At each powered joint of a walking exoskeleton, this lever turns the next limb segment through up to 120° with 200 N m; 16 are needed a year. The datum is the pivot, with X toward the limb, Y along the pivot and Z toward the cover. It runs on an 18 mm shaft in two 18 × 24 × 16 needle bearings, between cheeks 60 apart, with a 1.45 mm washer at each. Two links, 8 wide at Y ±20, push on 8 mm pins at X −24.4, Z −29.1, and a fixed post 18 wide passes between them, as does the 12 mm ball screw. When the limb lies parallel to that screw, a fixed hood 23 wide, 52 to 55 from the pivot, reaches into the block from below, up to Z −25. The limb's socket takes a block 36 wide, from Z −2 to −50, ending at X 62, with M5 screws from both sides at X 37 and 55, Z −10 and −40. At hips and knees a flat 7 × 3.4 cable and a round 3.4 one enter the block's end at Z −11 and turn once round the shaft, at 11 to 15 mm radius.

Lever, bearing seat and output block are one piece, so no joint has to pass the 200 N m. It is milled from 7075 and anodised. One through bore of 23.96 takes both needle cups and keeps them in line. The width of 56.7 leaves 0.4 of end play between the cheeks once both washers are in.

Each link gets a fork 9 wide, and a gap of 19 between the forks lets the post pass. Above Z −17.5 the barrel is slotted 22 wide: the cables' outside reaches 17.1 from the pivot when the loop is widest. They arrive by a 12 mm way, and two M5 threads in the block's top let set screws close a cable grip there.

The neck between barrel and block is bent at every step, so its roots have radii of 12 below and 6 above. I estimate 200 MPa there at full torque, still to be tested. The block is hollowed 24 wide from below, which clears the hood by 0.5 a side and leaves 6 mm side walls and a solid end 10 thick.

The part in build123d (millimetres):

```python
"""Crank."""

import math
from typing import NamedTuple
from build123d import *

LEAD_IN = 0.5
PITCH = {3: 0.5, 4: 0.7, 5: 0.8, 6: 1}
DRILL_POINT = 140
DOWEL_PRESS = 0.02  # undersize reamers for the dowels
CUP_PRESS = 0.04  # a drawn cup's seat in light metal, R7
INNER = 30
CRANK_R = 38
CRANK_LAG = 130
PIN_D = 8
EYE_R = 9
LINK_Y = 20
LINK_W = 8
FORK_GAP = 0.5
FORK = (LINK_Y - LINK_W / 2 - FORK_GAP, LINK_Y + LINK_W / 2 + FORK_GAP)
PIVOT = (18, 24, 16)
WASHER = (18.2, 32, 1.45)
BARREL_R, EAR_IN, WEB_X, WEB_Z = 20, 9.5, -16, -19
END_PLAY = 0.4  # of the crank with its two washers between the cheeks
CRANK_HALF = INNER - WASHER[2] - END_PLAY / 2
OUT_HALF, OUT_TOP, OUT_BOTTOM, OUT_END, OUT_ROOT, OUT_R = 18, -2, -50, 62, 26, 4.5
LOWER_ROOT_R, UPPER_ROOT_R = 12, 6  # roots of the neck between barrel and output block, which every step bends
CHANNEL_HALF, CHANNEL_TOP, CHANNEL_END = 12, -23, 52
WAY_D, WAY_Z, GROOVE_HALF, GROOVE_FLOOR = 12, -11, 11, -17.5  # cable way
OUT_SCREW_X, OUT_SCREW_Z = (37, 55), (-10, -40)
X, Y, Z = Vector(1, 0, 0), Vector(0, 1, 0), Vector(0, 0, 1)
CUT = Mode.SUBTRACT


def polar(r, angle, centre=(0, 0)):
    return centre[0] + r * math.cos(math.radians(angle)), centre[1] + r * math.sin(math.radians(angle))


def turn_at(before, corner, after):
    """Headings into and out of a corner, and its turn in radians (left is positive)."""
    a, b = (Vector(*corner[:2]) - Vector(*before[:2])).normalized(), (Vector(*after[:2]) - Vector(*corner[:2])).normalized()
    return a, b, math.atan2(a.cross(b).Z, a.dot(b))


def outline(corners):
    """A face from corners (a, b) or (a, b, radius)."""
    arcs = []
    for k, corner in enumerate(corners):
        p, (a, b, turn) = Vector(*corner[:2]), turn_at(corners[k - 1], corner, corners[(k + 1) % len(corners)])
        r = corner[2] if len(corner) > 2 else 0
        run = r * math.tan(abs(turn) / 2)
        arcs.append((p - a * run, p + (b - a).normalized() * r * (1 / math.cos(turn / 2) - 1), p + b * run) if run > 1e-6 else (p,))
    edges = []
    for arc, following in zip(arcs, arcs[1:] + arcs[:1]):
        if len(arc) == 3:
            edges.append(Edge.make_three_point_arc(*arc))
        if (following[0] - arc[-1]).length > 1e-6:
            edges.append(Edge.make_line(arc[-1], following[0]))
    face = Face(Wire(edges))
    return face if face.normal_at().Z > 0 else -face


def rectangle(a0, a1, b0, b1, r=0):
    return outline([(a0, b0, r), (a1, b0, r), (a1, b1, r), (a0, b1, r)])


def hull(p, rp, q, rq):
    """Two circles and the tangents between them; a slot if the radii are equal."""
    way, lean = math.degrees(math.atan2(q[1] - p[1], q[0] - p[0])), math.degrees(math.acos((rp - rq) / math.dist(p, q)))
    a = [polar(rp, way + t, p) for t in (lean, 180, -lean)]
    b = [polar(rq, way + t, q) for t in (-lean, 0, lean)]
    return Face(Wire([Edge.make_three_point_arc(*a), Edge.make_line(a[2], b[0]), Edge.make_three_point_arc(*b), Edge.make_line(b[2], a[0])]))


def _extrude(sketches, plane, way, start, end, mode, frame):
    sketches = sketches if isinstance(sketches, list) else [sketches]
    faces = [face.moved(frame * Pos(way * min(start, end)) * plane.location) for sketch in sketches for face in sketch.faces()]
    return extrude(faces, abs(end - start), dir=heading(frame, way), mode=mode)


def along_x(sketch, start, end, mode=Mode.ADD, frame=Location()):
    """Extrudes a sketch drawn in (y, z)."""
    return _extrude(sketch, Plane.YZ, X, start, end, mode, frame)


def along_y(sketch, start, end, mode=Mode.ADD, frame=Location()):
    """Extrudes a sketch drawn in (x, z)."""
    return _extrude(sketch, Plane.XZ, Y, start, end, mode, frame)


def along_z(sketch, start, end, mode=Mode.ADD, frame=Location()):
    """Extrudes a sketch drawn in (x, y)."""
    return _extrude(sketch, Plane.XY, Z, start, end, mode, frame)


def flat_face(part, way, level):
    """The largest flat face that looks along way at that level."""
    return max((f for f in part.faces().filter_by(GeomType.PLANE) if f.normal_at().dot(way) > 0.999 and abs(f.center().dot(way) - level) < 1e-3), key=lambda f: f.area)


def point(frame, *at):
    return (frame * Pos(*at)).position


def heading(frame, way):
    return point(frame, way) - frame.position


class Drilled(NamedTuple):
    """A hole from its mouth: drill, tap, ream, bore or mill (flat-bottomed)."""

    kind: str
    at: Vector
    way: Vector
    d: float
    depth: float
    mouth: float = 0
    pitch: float = 0

    def profile(self):
        r, cone = self.d / 2, 1 / math.tan(math.radians(DRILL_POINT / 2))
        start = [(0, 0), (self.mouth / 2, 0), (r, self.mouth / 2 - r)] if self.mouth else [(0, 0), (r, 0)]
        if self.kind in ("bore", "mill"):
            return [*start, (r, self.depth), (0, self.depth)]
        core = [(self.drill / 2, self.depth), (self.drill / 2, self.drilled)] if self.kind != "drill" else []
        return [*start, (r, self.depth), *core, (0, self.drilled + self.drill / 2 * cone)]

    @property
    def drill(self):
        return round(self.d - 0.2, 1) if self.kind == "ream" else self.d - self.pitch

    @property
    def drilled(self):
        return self.depth + {"tap": 2.5 * self.pitch, "ream": 1}.get(self.kind, 0)

    def moved(self, frame):
        return self._replace(at=point(frame, self.at), way=heading(frame, self.way))

    def flipped(self):
        return self._replace(at=Vector(-self.at.X, self.at.Y, self.at.Z), way=Vector(-self.way.X, self.way.Y, self.way.Z))


def holes(kind, points, way, d, depth, mouth=0, pitch=0):
    return [Drilled(kind, Vector(p), way, d, depth, mouth, pitch) for p in points]


def tapped(points, way, d, depth, pitch=0):
    return holes("tap", points, way, d, depth, pitch=pitch or PITCH[d])


def bored(points, way, d, depth):
    return holes("bore", points, way, d, depth, d + 2 * LEAD_IN)


def reamed(points, way, d, depth):
    return holes("ream", points, way, d, depth, d + LEAD_IN)


def both_sides(kind, places, half, *sizes):
    """The same holes, at (x, z), into the faces at y = half and y = -half."""
    return [hole for s in (1, -1) for hole in kind([(x, s * half, z) for x, z in places], Y * -s, *sizes)]


def drill(table):
    """Cuts a table of holes into the piece being built."""
    add([Solid.revolve(Face(Wire.make_polygon([(r, 0, h) for r, h in hole.profile()])), 360, Axis.Z).moved(Plane(hole.at, z_dir=hole.way).location) for hole in table], mode=CUT)


CRANK_PIN = polar(CRANK_R, -CRANK_LAG)
OUT_SCREWS = [(x, z) for x in OUT_SCREW_X for z in OUT_SCREW_Z]
CRANK_HOLES = [
    *bored([(0, CRANK_HALF, 0)], -Y, PIVOT[1] - CUP_PRESS, 2 * CRANK_HALF + 0.5),  # one bore keeps the needles in line; their cups are pressed in flush
    *holes("mill", [(0, -CRANK_HALF, 0)], Y, PIVOT[1] - CUP_PRESS, 2 * LEAD_IN, PIVOT[1] - CUP_PRESS + 2 * LEAD_IN),
    *reamed([(CRANK_PIN[0], CRANK_HALF, CRANK_PIN[1])], -Y, PIN_D - DOWEL_PRESS, 2 * CRANK_HALF + 1),
    *both_sides(tapped, OUT_SCREWS, OUT_HALF, 5, 7.7),
    *tapped([(x, 0, OUT_TOP) for x in OUT_SCREW_X], -Z, 5, 6),
    *holes("drill", [(OUT_END, 0, WAY_Z)], -X, WAY_D, OUT_END - BARREL_R + 4),
]


def output_section(grow=0):
    return rectangle(-OUT_HALF - grow, OUT_HALF + grow, OUT_BOTTOM - grow, OUT_TOP + grow, OUT_R + grow)


arm = hull((0, 0), BARREL_R, CRANK_PIN, EYE_R)
web = outline([(0, OUT_TOP), (OUT_ROOT, OUT_TOP), (OUT_ROOT, OUT_BOTTOM), (OUT_ROOT - 4, OUT_BOTTOM), (8, -14)])
side, far = arm + web, -2 * CRANK_R
roots = [v for v in side.vertices() if all(v.distance_to(corner) > 1e-3 for corner in arm.vertices() + web.vertices())]
for root, radius in zip(sorted(roots, key=lambda v: v.Y), (LOWER_ROOT_R, UPPER_ROOT_R)):
    side = side.fillet_2d(radius, side.vertices().sort_by_distance(root)[:1])
with BuildPart() as crank:
    along_y(arm, -CRANK_HALF, CRANK_HALF)
    along_y(side, -OUT_HALF, OUT_HALF)
    along_x(output_section(), OUT_ROOT, OUT_END)
    chamfer(flat_face(crank, X, OUT_END).edges(), 2 * LEAD_IN)
    # A fork for each link, between them room for the ball screw and the post, and in the block a hollow for the hood
    along_x([rectangle(a, b, far, BARREL_R) for a, b in (FORK, (-FORK[1], -FORK[0]), (-EAR_IN, EAR_IN))], far, WEB_X, CUT)
    along_z([rectangle(far, 6, *sorted((s * FORK[0], s * FORK[1])), 4.2) for s in (-1, 1)], far, WEB_Z, CUT)
    along_z([rectangle(far, OUT_ROOT, -EAR_IN, EAR_IN), rectangle(2, CHANNEL_END, -CHANNEL_HALF, CHANNEL_HALF, 4.2)], far, CHANNEL_TOP, CUT)
    along_z(rectangle(far, OUT_ROOT - 2, -GROOVE_HALF, GROOVE_HALF, 5.5), GROOVE_FLOOR, BARREL_R, CUT)  # room for the cables' loop
    drill(CRANK_HOLES)

result = crank.part
```
